- Cross-slide for a drill's direction: pushed from either side by thumb or finger, 3.5 mm each way from the middle. In the middle it must block the trigger.
- Datum: centre of the switch's reversing post, on top of the switch. The post is 3 × 3 mm and 8 mm tall, moves with the slide, and its own detent holds the positions.
- The trigger has a fin 2 mm wide on the centre line, 0.4 to 3.4 mm above the switch. Its tip is 9.3 mm ahead of the post and travels 7 mm back.
- The gearbox comes down to about 13 mm above the switch.
- The housing's sides are about 19 mm from the middle. Its two halves close round the slide and can have windows and stops to suit.
- A hard squeeze puts 100 N on the blocked trigger.
- Dust, sweat. 300,000 a year.

One bar right through the handle serves both hands. It is 44 mm long, so both ends stand out of the housing in the middle position, and their edges are bevelled 0.6 mm for the fingers, all but the top one, which lies on the mould's parting line. I mould it in PA6-GF30, black.

A square socket, tapering to about 3.1 mm at the bottom, takes the post. Underneath, a lug 2 mm wide reaches down to 1 mm above the switch, 0.3 mm behind the fin. Shifted 3.5 mm, it clears the fin by 1.5 mm, and the fin then passes below the bar. With 100 N on it and a lever of 2.3 mm, the lug's root sees 230 / 6.75 = 34 MPa, which this nylon bears.

Wings 15 mm long on the front and rear edges meet stops in the housing at the ends of travel, so the switch post isn't the only stop. Two deep pockets from above keep the walls even and prevent sink marks. Pockets, socket and lug all lie along one mould opening, so no slides are needed.

Left whole, the pockets would let dust and sweat into the housing. They end 20 mm from the middle, 1 mm outside the housing's sides, and with the bar shifted one of them stands open by 4.5 mm over a width of 11 mm. So each pocket has a cross wall 1.6 mm thick at its foot and as high as the bar, centred 15 mm from the middle. I ask the housing's designer to close the halves round the bar, with 0.2 mm of play, from the stops, 11 mm from the middle, out to the sides. The wall's centre then moves between 11.5 and 18.5 mm from the middle, so but for that play it shuts the way in at all three positions, and dirt caught in the pocket's outer end isn't carried past the stops.

The part in FreeCAD (millimetres):

```python
"""Shuttle. x runs forward and z up; the brief's datum lies at x = 80, y = 0, z = -38."""

import math

import FreeCAD as App
import Part
from FreeCAD import Vector

SHUTTLE, SHUTTLE_HALF, REVERSE, POST_X = [(74.5, -26.5), (74.7, -29.5), (77.7, -33.5), (89, -33.5), (90.3, -26.5)], 22, 3.5, 80

top, bottom = SHUTTLE[0][1], SHUTTLE[2][1]


def outline(centre, length, width, radius):
    x, y = length / 2 - radius, width / 2 - radius
    corners = [centre + Vector(*p) for p in [(x, y, 0), (-x, y, 0), (-x, -y, 0), (x, -y, 0)]]
    if radius == 0:
        return Part.makePolygon(corners + corners[:1])
    arcs = [
        Part.makeCircle(radius, p, Vector(0, 0, 1), 90 * i, 90 * (i + 1))
        for i, p in enumerate(corners)
    ]
    edges = []
    for arc, following in zip(arcs, arcs[1:] + arcs[:1]):
        edges += [arc, Part.makeLine(arc.Vertexes[-1].Point, following.Vertexes[0].Point)]
    return Part.Wire(edges)


def tapered(centre, length, width, height, taper, radius=0):
    """Block on a centred rectangle, narrowing by taper degrees a side towards height."""
    inset = abs(height) * math.tan(math.radians(taper))
    start = outline(centre, length, width, radius)
    end = outline(
        centre + Vector(0, 0, height),
        length - 2 * inset,
        width - 2 * inset,
        radius - inset if radius else 0,
    )
    return Part.makeLoft([start, end], True, True)


def mirrored(shape):
    return shape.mirror(Vector(0, 0, 0), Vector(0, 1, 0))


profile = [Vector(x, -SHUTTLE_HALF, z) for x, z in SHUTTLE]
body = Part.Face(Part.makePolygon(profile + profile[:1])).extrude(Vector(0, 2 * SHUTTLE_HALF, 0))
long_edges = [
    e for e in body.Edges
    if abs(e.CenterOfMass.y) < 0.01 and e.CenterOfMass.z < top - 0.01
]
body = body.makeFillet(1.5, long_edges)
end_edges = [
    e for e in body.Edges
    if abs(e.CenterOfMass.y) > SHUTTLE_HALF - 0.01 and e.CenterOfMass.z < top - 0.01
]
body = body.makeChamfer(0.6, end_edges)

stop = SHUTTLE_HALF / 2 - REVERSE
stops = Part.makeBox(
    SHUTTLE[-1][0] - SHUTTLE[0][0] + 2.4, 2 * stop, 2,
    Vector(SHUTTLE[0][0] - 1.2, -stop, top - 2),
)
lug = tapered(Vector(86.75, 0, bottom + 1), 4.5, 2, -4.5, 1)

pocket_length = SHUTTLE_HALF - 2 - 0.8
pocket = tapered(
    Vector(82.7, 0.8 + pocket_length / 2, top), 11, pocket_length, bottom + 1.8 - top, 8, radius=1
)
# keeps dust and sweat out: it stays where the housing closes round the bar
wall = tapered(Vector(82.7, 15, bottom + 1.8), 11.5, 1.6, top - bottom - 1.8, 1)

post = tapered(Vector(POST_X - 0.2, 0, bottom + 1.8), 6.4, 6, top - bottom - 1.8, 1)
post_hole = tapered(Vector(POST_X, 0, top), 2 * 1.62, 2 * 1.62, bottom - top, 0.6)

result = (
    body.fuse(stops)
    .fuse(lug)
    .removeSplitter()
    .cut(pocket)
    .cut(mirrored(pocket))
    .fuse(wall)
    .fuse(mirrored(wall))
    .fuse(post)
    .removeSplitter()
    .cut(post_hole)
    .removeSplitter()
)
Part.show(result)
```
